A robot arm's turntable turns at up to 150°/s on a fixed post, and this hub joins it to the two ball bearings on that post, each 40 × 68 × 15 mm. Heights count from the turntable's underside: the lower bearing's bottom face lies 22 mm below it, the upper one's top face 29 mm above it, and fixed screw heads stand 24 mm below it. The turntable is 20 mm thick, has a 76 mm bore, and is held by six M4 screws from above on an 85 mm circle; the joint sees 100 N m of overturning moment, indoors, in 60 arms a year.

The two bearings sit flush with the hub's ends, so their centres are as far apart as the room allows: 36 mm. The overturning moment then loads each with 100 / 0.036 = 2.8 kN.

Between the 68 mm bearing seat and the turntable's 76 mm bore only 4 mm of wall is left, and 2.5 mm at the circlip grooves. That is why the hub is steel, C45, and not aluminium.

The bearing seat runs right through. Two circlips in it give each bearing a shoulder, which lets the pilot, the bore and both grooves be turned in one chucking and stay concentric.

A flange 94 mm across and 8 mm thick lies under the turntable. The arm's weight rests on it, and the six screws in its tapped M4 holes hold the turntable down against the overturning moment. Their circle runs midway between pilot and rim. The hub ends 22 mm below the turntable, 2 mm clear of the fixed screw heads.

The model, in FreeCAD:

```python
"""Waist hub. z = 0 is its lower end, 22 mm below the turntable's underside, and z points up."""

import math
import FreeCAD as App
import Part
from FreeCAD import Vector

LEAD_IN = 0.4
SLIP = 0.04
SEAT_GRIP = 0.012
BEARING = {688: (8, 16, 5), 6800: (10, 19, 5), 3000: (10, 26, 12), 6001: (12, 28, 8), 6201: (12, 32, 10), 6805: (25, 37, 7), 6005: (25, 47, 12), 6006: (30, 55, 13), 6008: (40, 68, 15)}  # bore, outside, width
CIRCLIP = {26: (1.2, 27.2, 2.8, 4.5), 28: (1.2, 29.4, 2.9, 4.8), 32: (1.2, 33.7, 3.2, 5.4), 47: (1.75, 49.5, 4.4, 6.4), 55: (2, 58, 5, 6.8), 68: (2.5, 71, 6.1, 7.8)}  # DIN 472: thickness, groove, width, lugs
CIRCLIP[37] = (1.5, 38.2, 2.3, 0)  # snap ring SB 37: a thin bearing leaves no room for lugs
GROOVE = {1.2: 1.3, 1.5: 1.6, 1.75: 1.85, 2: 2.15, 2.5: 2.65}  # width for each thickness
POST_SHOULDER_Z = 50
HUB_D, HUB_FLANGE_D, HUB_FLANGE_T, HUB_SCREWS, HUB_TOP = 76, 94, 8, 85, 101
TABLE_Z = 72


def polar(r, angle):
    return r * math.cos(math.radians(angle)), r * math.sin(math.radians(angle))


def round_places(d, count, start=45):
    return [polar(d / 2, start + k * 360 / count) for k in range(count)]


HUB_BOLTS = round_places(HUB_SCREWS, 6, 0)


def half_section(outside):
    """Half of a turned piece, on XZ. The outside is a row of (diameter, from, to); every edge that stands out gets its lead-in."""
    corners = [Vector(d / 2, 0, z) for d, *ends in outside for z in ends]
    corners += [Vector(0, 0, outside[-1][2]), Vector(0, 0, outside[0][1])]
    points = []
    for before, corner, after in zip(corners[-1:] + corners, corners, corners[1:] + corners[:1]):
        a, b = before - corner, after - corner
        if corner.x and a.cross(b).y > 0 and min(a.Length, b.Length) > 2 * LEAD_IN + 0.1:
            points += [corner + a.normalize() * LEAD_IN, corner + b.normalize() * LEAD_IN]
        else:
            points.append(corner)
    return Part.Face(Part.makePolygon(points + points[:1]))


def seat_d(bearing):
    return BEARING[bearing][1] - SEAT_GRIP


def clip_seats(bearing, low, high):
    """Where the two circlips lie between a pair of bearings that is flush with low and high."""
    _, outside, width = BEARING[bearing]
    return low + width, high - width - CIRCLIP[outside][0]


def clip_grooves(bearing, low, high):
    """Each circlip lies on the wall of its groove that its bearing pushes it against."""
    thickness, d, *_ = CIRCLIP[BEARING[bearing][1]]
    first, second = clip_seats(bearing, low, high)
    return [(d, first + thickness - GROOVE[thickness], first + thickness), (d, second, second + GROOVE[thickness])]


def bearing_bore(bearing, low, high):
    """One bore right through for a pair of bearings, with the grooves of their circlips."""
    d, (first, second) = seat_d(bearing), clip_grooves(bearing, low, high)
    return [(d, low, first[1]), first, (d, first[2], second[1]), second, (d, second[2], high)]


def seat_room(bearing, depth):
    """What a housing loses to that bore."""
    room = [Part.makeCylinder(d / 2, high - low, Vector(0, 0, low)) for d, low, high in bearing_bore(bearing, 0, depth)]
    r = seat_d(bearing) / 2
    room.append(Part.makeCone(r + LEAD_IN, r, LEAD_IN))
    room.append(Part.makeCone(r, r + LEAD_IN, LEAD_IN, Vector(0, 0, depth - LEAD_IN)))
    return room[0].multiFuse(room[1:]).removeSplitter()


foot, top = TABLE_Z - POST_SHOULDER_Z, HUB_TOP - POST_SHOULDER_Z
section = half_section([(HUB_D, 0, foot - HUB_FLANGE_T), (HUB_FLANGE_D, foot - HUB_FLANGE_T, foot), (HUB_D - SLIP, foot, top)])
hub = section.revolve(Vector(0, 0, 0), Vector(0, 0, 1), 360)
hub = hub.cut(seat_room(6008, top))
for x, y in HUB_BOLTS:
    hub = hub.cut(Part.makeCylinder(4 / 2, top, Vector(x, y, 0)))

result = hub.removeSplitter()
Part.show(result)
```
